Thirty of these bars a year run lengthwise in the frames of ten indoor robots, one at each side and one in the middle, between two end rails whose facing sides are 530 mm apart and 20 mm high, with their long edges rounded to 1.5 mm. Measured from the rear end, screws for the deck and what stands on it (M4 at 349 mm, M5 elsewhere) come down on the centreline at 13, 37, 150, 216, 265, 349 or 493 mm, depending on the bar's place; cross bars meet its sides at 183 mm, and an M5 screw through the rear end rail enters along its axis by 18 mm. Angle brackets, screwed into slots in its sides, join it to the cross bars and, at both ends, to the end rails. The rear joint bears 4.2 N m that tries to roll the end rail about its own length, and a mast's foot at 183 mm puts 44 N m of tilt into the middle bar.

One bar has to suit three places with different screw positions. A 20 × 20 mm slotted profile in 6063-T6 gives a continuous slot on each side, so all three are sawn alike to 530 mm and none is drilled across.

The mast's tilt sets the stress. With the bar resting on its ends, 44 × 347 / 530 = 29 N m. Over a section modulus of about 0.72 cm³ that is 40 MPa, low for this alloy.

At the rear end the profile's 4.2 mm core is tapped M5, 20 mm deep, for the 18 mm of screw that enters. The joint can open only about the edge of the end rail's flat, 8.5 mm from the screw, so 4.2 N m pulls it with 494 N. The front end stays plain. The bar is anodised with the thread masked.

The part in build123d (millimetres):

```python
"""Long rail."""

from build123d import *

SERIES_20 = dict(size=20, slot=6.2, lip=1.6, room=5.5, side=1.7, deep=6.1, core=4.2)
RAIL = SERIES_20["size"]
PROFILE_R = 1.5
CORE_TAP_L = 20
FRAME_L = 650
END_RAIL_W = 3 * RAIL
LONG_RAIL_L = FRAME_L - 2 * END_RAIL_W
LOW = (Align.CENTER, Align.CENTER, Align.MIN)


def profile_section(series, cells=1):
    """Section of a slotted profile, cells squares wide."""
    half, mouth, room = series["size"] / 2, series["slot"] / 2, series["room"]
    under, floor = half - series["lip"], half - series["deep"]
    knee = under - series["side"]
    flank = [(mouth, half + 1), (mouth, under), (room, under), (room, knee), (room - knee + floor, floor)]
    slot = flank + [(-x, y) for x, y in reversed(flank)]
    centres = [series["size"] * (k - (cells - 1) / 2) for k in range(cells)]
    with BuildSketch() as section:
        RectangleRounded(cells * series["size"], series["size"], PROFILE_R)
        for x, angles in [(x, (0, 180)) for x in centres] + [(centres[0], (90,)), (centres[-1], (270,))]:
            with Locations(*[Location((x, 0), angle) for angle in angles]):
                Polygon(*slot, align=None, mode=Mode.SUBTRACT)
        with Locations(*[(x, 0) for x in centres]):
            Circle(series["core"] / 2, mode=Mode.SUBTRACT)
        quarter = [(6.1, 2.7), (2.9, 5.9), (2.9, 8.3)]  # the hollow between two cells
        upper = quarter + [(-x, y) for x, y in reversed(quarter)]
        for x in centres[1:]:
            with Locations((x - half, 0)):
                Polygon(*upper, *[(-u, -v) for u, v in upper], align=None, mode=Mode.SUBTRACT)
    return section.sketch


def profile(series, length, cells=1):
    section = profile_section(series, cells)
    with BuildPart() as part:
        extrude(section, amount=length, dir=(0, 0, 1))
    return part.part


length = LONG_RAIL_L

bar = profile(SERIES_20, length)
with BuildPart() as part:
    add(bar)
    Cylinder(2.5, CORE_TAP_L, align=LOW, mode=Mode.SUBTRACT)

result = part.part
```
